A robot's plastic skirt hangs from a flat metal frame by eight of these pieces, 1,600 a year. Each one reaches from the skirt's inner wall to a screw.

Datum: z 0 is the frame's underside, y 0 the skirt's inner wall 16 mm below that level; y inward, z up. The frame itself stops about 20 mm short of the wall.

- The frame lies on top of the piece at z 0. An M4 screw comes down through it at y 76 and needs a thread that survives repeated service.
- The skirt is 3 mm ABS, and no fixing may show outside. Its wall leans outward toward the top, by about 2 degrees behind and up to 4.5 in front, and curves in plan with a radius of roughly 220 mm at the sides and 365 mm in front and behind.
- A kick puts up to 100 N on the piece, inward along y. The skirt's own weight is about 3 N a piece.
- One shape for all eight places.

At 1,600 a year a small mould pays its way. ABS on ABS also bonds well, which answers the ban on visible fixings.

The piece has a foot, an arm and a boss. The foot is 30 mm wide and 32 mm high; its face has a 4 degree lean and a 220 mm radius, and adhesive takes up the differences between the eight places, a gap of up to about 1.5 mm. Under 100 N that bond sees about 0.1 MPa.

The arm is a T: a 3 mm flange flat against the frame, tapering from 20 to 9 mm, and a 3 mm rib below it that runs from 32 mm deep at the foot to 17 mm at the boss. The kick arrives below the flange and bends the arm, so the rib takes the bending.

The boss is 11 mm across and 18 mm high, with a bore for a brass M4 insert, since a thread cut in ABS would wear with service.

The outside draws along z with 0.8 degrees of draft, and the foot's lean runs the same way, so no slides are needed.

CAD program (FreeCAD, mm):

```python
"""Skirt hanger. Its foot is bonded in the skirt, its arm is screwed under the frame."""

import math

import FreeCAD as App
import Part
from FreeCAD import Vector


def pairs(*points):
    """Each point and its mirror image across x = 0."""
    return [(side * x, *rest) for x, *rest in points for side in SIDES]


def tapered_prism(points, depth, taper):
    """Prism from z = 0 down, narrowing by the taper angle; points run counterclockwise."""
    inset = depth * math.tan(math.radians(taper))
    top = [Vector(x, y, 0) for x, y in points]
    bottom = []
    for i, p in enumerate(top):
        u = (p - top[i - 1]).normalize()
        v = (top[(i + 1) % len(top)] - p).normalize()
        bottom.append(p + (v - u) * (inset / u.cross(v).z) + Vector(0, 0, -depth))
    return Part.makeLoft([Part.makePolygon(ps + ps[:1]) for ps in (top, bottom)], True, True)


def tapered_pin(radius, depth, taper):
    """Round pin at the screw, from z = 0 down, narrowing by the taper angle."""
    end_radius = radius - depth * math.tan(math.radians(taper))
    return Part.makeCone(radius, end_radius, depth, Vector(0, HANGER_REACH, 0), Vector(0, 0, -1))


SIDES = (1, -1)  # left, right
INSERT_HOLE = 5
HANGER_REACH = 76
HANGER_W = 20
HANGER_H = 32
HANGER_LEAN = 4

foot_w, foot_t, foot_r, bond, wall, boss_d, boss_h, draft = 30, 3.7, 220, 0.05, 3, 11, 18, 0.8

hanger = tapered_prism([
    (-foot_w / 2, -foot_t),
    (foot_w / 2, -foot_t),
    (foot_w / 2, foot_t),
    (wall / 2, foot_t),  # rib
    (wall / 2, HANGER_REACH),
    (-wall / 2, HANGER_REACH),
    (-wall / 2, foot_t),
    (-foot_w / 2, foot_t),
], HANGER_H, draft)

below_rib = Part.makePolygon([Vector(-wall, y, z) for y, z in (
    (foot_t + 2, -HANGER_H),
    (HANGER_REACH - boss_d / 2, 1 - boss_h),
    (HANGER_REACH + 1, 1 - boss_h),
    (HANGER_REACH + 1, -HANGER_H),
    (foot_t + 2, -HANGER_H),
)])
hanger = hanger.cut(Part.Face(below_rib).extrude(Vector(2 * wall, 0, 0)))

plate = tapered_prism([
    (-HANGER_W / 2, 0),
    (HANGER_W / 2, 0),
    (boss_d / 2 - 1, HANGER_REACH),
    (1 - boss_d / 2, HANGER_REACH),
], wall, draft)
hanger = hanger.fuse(plate).removeSplitter()
hanger = hanger.fuse(tapered_pin(boss_d / 2, boss_h, draft)).removeSplitter()

roots = pairs(
    (wall / 2, HANGER_REACH / 2, -wall),
    (wall / 2, foot_t, -HANGER_H / 2),
    (HANGER_W / 4, foot_t, -wall),
    (HANGER_W / 2, foot_t, -wall / 2),
)
root_edges = [
    min(hanger.Edges, key=lambda e: e.distToShape(Part.Vertex(*root))[0])
    for root in roots
]
hanger = hanger.makeFillet(wall / 4, root_edges)

# the foot follows the skirt
skirt = Part.makeCylinder(foot_r, 3 * HANGER_H, Vector(0, foot_r, -1.5 * HANGER_H))
lean = App.Placement(Vector(0, bond, -HANGER_H / 2), App.Rotation(Vector(1, 0, 0), HANGER_LEAN))
hanger = hanger.common(skirt.transformed(lean.toMatrix()))

hanger = hanger.cut(tapered_pin(INSERT_HOLE / 2, boss_h, 0.55))

result = hanger
Part.show(result)
```
